- A finger works a small switch through the outer wall of a desk fan; this part passes the push on.
- Datum: centre of the switch's plunger face at rest, z outward.
- Switch: plunger Ø3.5 mm, 1.6 N, stroke 0.25 mm. Its 6 x 6 mm body lies 1.5 mm below the datum. The switch can float back another 0.3 mm.
- Wall: inner face at z = 1.2 mm, outer face at 2.5 mm. This outer face is the floor of a shallow dish; the fan's skin beside the button lies at about z = 3.9 mm. The hole is Ø7.3 mm inside and opens to Ø8.2 mm outside.
- A second, equal button sits 14 mm away.
- It must not fall out, rattle loose or stick, and should be easy to find by touch.
- Dry indoor use. Two per fan, 400,000 a year.

The part has to be trapped between wall and switch, so it is a cap with a flange. The flange is 9 mm across, wider than the 7.3 mm hole, and 1.2 mm thick, so it just fills the space up to the wall. The switch's own spring takes back the stroke, but not the float: up to 0.3 mm of play can stay, and the cap can rattle by that much. To take this up, the designer of the switches' board is asked for a block of soft foam, 10 x 10 mm and 10 mm thick, stuck to the back of the board midway between the two switches and level with them. There it fits between the ribs that stop the board. The fan's inner wall lies about 9 mm behind the board, so the block is squeezed by about 1 mm and keeps pushing the board forward until the flanges meet the wall. Even at 4 kPa its 100 mm² press with only 0.4 N, well under the 1.6 N of one switch, so it holds neither switch down.

The cap is 7 mm across, which leaves about 0.15 mm all round in the hole. It ends 5 mm above the plunger, 2.5 mm proud of the dish's floor and about 1.1 mm proud of the skin beside it, where a finger finds it. That is twice the 0.55 mm of stroke and float, so it never sinks flush.

ABS, injection moulded, suits a small glossy cap. The hollow leaves a 1.2 mm skirt, a 1.3 mm roof and, in the middle, a cross of two ribs, 2.2 mm across. The cross presses the centre of the 3.5 mm plunger. A round pin of that size would be 2.3 mm thick where it meets the roof, 1.8 times the roof, so a sink mark would be likely in the middle of the visible face. The ribs are 0.7 mm thick there, about half the roof, and 1.0 mm corner to corner where they cross. Towards the plunger they thin to 0.6 mm, to leave the mould easily.

The model, in FreeCAD:

```python
"""Button."""

import math

import FreeCAD as App
import Part
from FreeCAD import Vector

BUTTON_D = 7
BUTTON_L = 5
FLANGE_D = 9
FLANGE_T = 1.2

profile = Part.makePolygon([
    Vector(0, 0, 0),
    Vector(1.1, 0, 0),
    Vector(1.15, 0, BUTTON_L - 1.3),
    Vector(BUTTON_D / 2 - 1.25, 0, BUTTON_L - 1.3),
    Vector(BUTTON_D / 2 - 1.2, 0, 0),
    Vector(FLANGE_D / 2, 0, 0),
    Vector(FLANGE_D / 2, 0, FLANGE_T),
    Vector(BUTTON_D / 2, 0, FLANGE_T),
    Vector(BUTTON_D / 2 - 0.05, 0, BUTTON_L),
    Vector(0, 0, BUTTON_L),
    Vector(0, 0, 0),
])
button = Part.Face(profile).revolve(Vector(0, 0, 0), Vector(0, 0, 1), 360)

pin_tip = [e for e in button.Edges
           if isinstance(e.Curve, Part.Circle) and abs(e.Curve.Radius - 1.1) < 1e-4]
button = button.makeFillet(0.3, pin_tip)
top_rim = [e for e in button.Edges if e.BoundBox.ZMin > BUTTON_L - 0.01]
button = button.makeFillet(0.8, top_rim)


def square(size, z):
    """Square wire centred on the corner at (0.8, 0.8)."""
    a = 0.8 - size / 2
    b = 0.8 + size / 2
    return Part.makePolygon([
        Vector(a, a, z), Vector(b, a, z), Vector(b, b, z), Vector(a, b, z), Vector(a, a, z),
    ])


# four corners cut from the pin leave a cross, whose ribs are 0.7 thick at the roof: a full pin would leave a sink mark
height = BUTTON_L - 1.3
top_size = 1.0 - 2 * height * math.tan(math.radians(0.8))
corner = Part.makeLoft([square(1.0, 0), square(top_size, height)], True, True)
corners = [corner.rotated(Vector(0, 0, 0), Vector(0, 0, 1), angle) for angle in (0, 90, 180, 270)]
button = button.cut(corners).removeSplitter()

result = button
Part.show(result)
```
